Four of these carry the motors of a racing quadcopter, one at each corner, so 8,000 are needed a year. Each is pinched between two flat plates. For one corner, from the frame centre (x across, y along):

- M3 screws at (15.25, 15.25), (22.25, 25.24) and (28.73, 34.50); motor axis at (69.0, 92.0).
- The first screw also carries the circuit boards and must stay in place when a broken arm is changed.
- The other corners mirror this one about x = 0 and y = 0. A 20 mm battery strap crosses between the plates, centred on y = 0.
- The plates end at y = 23 beside the centre line.
- At the two camera-end corners (y below 0) an upright camera plate stands through the arm's level, 14.25 to 16.25 mm either side of the centre line, from y = -28 outward. It lifts out once the frame's top plate is off.
- Motor: 28 mm across, M3 holes on 16 or 19 mm circles, shaft clip 6.5 mm.
- Thrust is 14 N, square to the plates. Crashes come end-on and sideways.
- No more than 12 g.
- The shop routes sheet; it takes no carbon- or glass-fibre laminate and has no moulds.

Thrust bends the arm most at its outer clamping screw, 70.2 mm from the motor. With 4 mm phenolic laminate, 12.6 mm wide less a 3.2 mm hole, the stress is 14 × 70.2 / (9.4 × 4² / 6) = 39 MPa, against roughly 100 MPa for the sheet. It bends about 3 mm, which is soft, but 5 mm sheet would weigh 12.4 g.

The shape is routed straight through, so one part serves all corners, turned over for two. At the board screw it has an open slot, and the arm slides out while that screw stays. At the camera end its root would meet the camera plate after about 6 mm, so there the top plate and camera plates come off first.

The root widens into a heel that stops 0.1 mm short of the centre line, where the mirrored arm backs it up when a blow swings the motor outward. A blow from the side swings the motor inward and the heel away from the centre line; then the screws and plates hold the arm alone. The heel ends at y = 10.2, clear of the strap.

Four radial slots take both motor patterns, round a 7.5 mm hole for the clip. Two prongs reach 23 mm past the motor axis, 9 mm beyond the motor, to take an end-on hit before it does.

The model, in CadQuery:

```python
"""Arm."""

from math import cos, radians, sin, sqrt
import cadquery as cq

ARM_T = 4
CORNER_R = 1  # prong tips and the root's outer corner
WHEELBASE = 230
STACK_PITCH = 30.5  # flight controller standard, M3 on a square
ARM_ANGLE = 35  # off the fore-and-aft line
ARM_W = 12.6
STANDOFF_AT = 12.2  # along the arm
ARM_NUT_AT = 23.5
SCREW_HOLE_D = 3.2
SHAFT_HOLE_D = 7.5
MOTOR_SLOT_W = 3.2  # 22xx motor base standard, M3 at 16 and 19
MOTOR_SLOT_FROM, MOTOR_SLOT_TO = 7.5, 10
MOTOR_SLOT_ANGLE = 45
FLARE_L = 26  # the shank starts to widen here
PAD_SHOULDER = (-5.1, 13.6)
PAD_PEAK = (5.2, 14)
PAD_CORNER_R = 1.5
SCALLOP_R = 6.5
PRONG_L, PRONG_TIP_Y, PRONG_R = 23, 6.1, 110
FORK_W, FORK_FROM = 7.8, 9.5
HEEL_GAP, HEEL_CORNER_R = 0.2, 0.3
ROOT_SLOT_L = 12  # open toward the root, so that an arm slides off its stack screw and the boards stay
STRAP_WAY = 20.4  # for a 20 mm strap
BODY_L = 46
LOBE_ROOT_R = 2
ROOT = cq.Vector(STACK_PITCH / 2, STACK_PITCH / 2)
ALONG = cq.Vector(sin(radians(ARM_ANGLE)), cos(radians(ARM_ANGLE)))
ACROSS = cq.Vector(ALONG.y, -ALONG.x)
MOTOR_AT = sqrt((WHEELBASE / 2) ** 2 - ROOT.dot(ACROSS) ** 2) - ROOT.dot(ALONG)


def on_arm(along, across=0):
    return ROOT + ALONG * along + ACROSS * across


def beside_axis(across, y):
    """Where a line beside an arm's axis crosses y."""
    start = on_arm(0, across)
    return start + ALONG * ((y - start.y) / ALONG.y)


def arm_edge(side, y):
    """Where an arm's outer (1) or inner (-1) edge crosses y."""
    return beside_axis(side * ARM_W / 2, y)


def corners(body, *points):
    """The body's upright edge nearest to each point."""
    upright = body.edges("|Z")
    return body.newObject([upright.edges(cq.selectors.NearestToPointSelector((x, y, ARM_T / 2))).val() for x, y in points])


def arm_blank():
    """An arm along X, with its stack screw at the origin."""
    frame = cq.Plane(origin=ROOT, xDir=ALONG, normal=(0, 0, 1))

    def local(point):
        p = frame.toLocalCoords(point)
        return (p.x, p.y)

    heel = [local(p) for p in (arm_edge(-1, BODY_L / 2), cq.Vector(HEEL_GAP / 2, BODY_L / 2), cq.Vector(HEEL_GAP / 2, STRAP_WAY / 2), arm_edge(1, STRAP_WAY / 2))]
    mouth = [local(beside_axis(side * SCREW_HOLE_D / 2, STRAP_WAY / 2)) for side in (1, -1)]
    upper = [(MOTOR_AT + x, y) for x, y in ((-FLARE_L, ARM_W / 2), PAD_SHOULDER, PAD_PEAK, (PRONG_L, PRONG_TIP_Y))]
    flare, shoulder, peak, tip = upper
    low_flare, low_shoulder, low_peak, low_tip = [(x, -y) for x, y in upper]
    # the flare leaves the shank tangentially
    rise = shoulder[1] - flare[1]
    flare_r = ((shoulder[0] - flare[0]) ** 2 + rise**2) / (2 * rise)

    body = (
        cq.Workplane("XY")
        .moveTo(*flare)
        .radiusArc(shoulder, -flare_r)
        .radiusArc(peak, -SCALLOP_R)
        .radiusArc(tip, PRONG_R)
        .lineTo(*low_tip)
        .radiusArc(low_peak, PRONG_R)
        .radiusArc(low_shoulder, -SCALLOP_R)
        .radiusArc(low_flare, -flare_r)
        .lineTo(*heel[3])
        .lineTo(*heel[2])
        .lineTo(*heel[1])
        .lineTo(*heel[0])
        .close()
        .extrude(ARM_T)
    )
    fork = cq.Workplane("XY").center(MOTOR_AT + PRONG_L, 0).slot2D(2 * (PRONG_L - FORK_FROM), FORK_W).extrude(ARM_T)
    body = body.cut(fork)
    body = corners(body, shoulder, peak, low_shoulder, low_peak).fillet(PAD_CORNER_R)
    body = corners(body, tip, (tip[0], FORK_W / 2), low_tip, (tip[0], -FORK_W / 2)).fillet(CORNER_R)
    body = corners(body, heel[0]).fillet(LOBE_ROOT_R)
    body = corners(body, *heel[1:3]).fillet(HEEL_CORNER_R)
    body = corners(body, heel[3]).fillet(CORNER_R)
    root_slot = cq.Workplane("XY").center(-ROOT_SLOT_L / 2, 0).slot2D(ROOT_SLOT_L + SCREW_HOLE_D, SCREW_HOLE_D).extrude(ARM_T)
    body = body.cut(root_slot)
    return corners(body, *mouth).fillet(HEEL_CORNER_R)


screw_holes = cq.Workplane("XY").pushPoints([(STANDOFF_AT, 0), (ARM_NUT_AT, 0)]).circle(SCREW_HOLE_D / 2).extrude(ARM_T)
shaft_hole = cq.Workplane("XY", origin=(MOTOR_AT, 0, 0)).circle(SHAFT_HOLE_D / 2).extrude(ARM_T)
motor_slots = (
    cq.Workplane("XY", origin=(MOTOR_AT, 0, 0))
    .polarArray((MOTOR_SLOT_FROM + MOTOR_SLOT_TO) / 2, MOTOR_SLOT_ANGLE, 360, 4)
    .slot2D(MOTOR_SLOT_TO - MOTOR_SLOT_FROM + MOTOR_SLOT_W, MOTOR_SLOT_W)
    .extrude(ARM_T)
)

result = arm_blank().cut(screw_holes).cut(shaft_hole).cut(motor_slots)
```
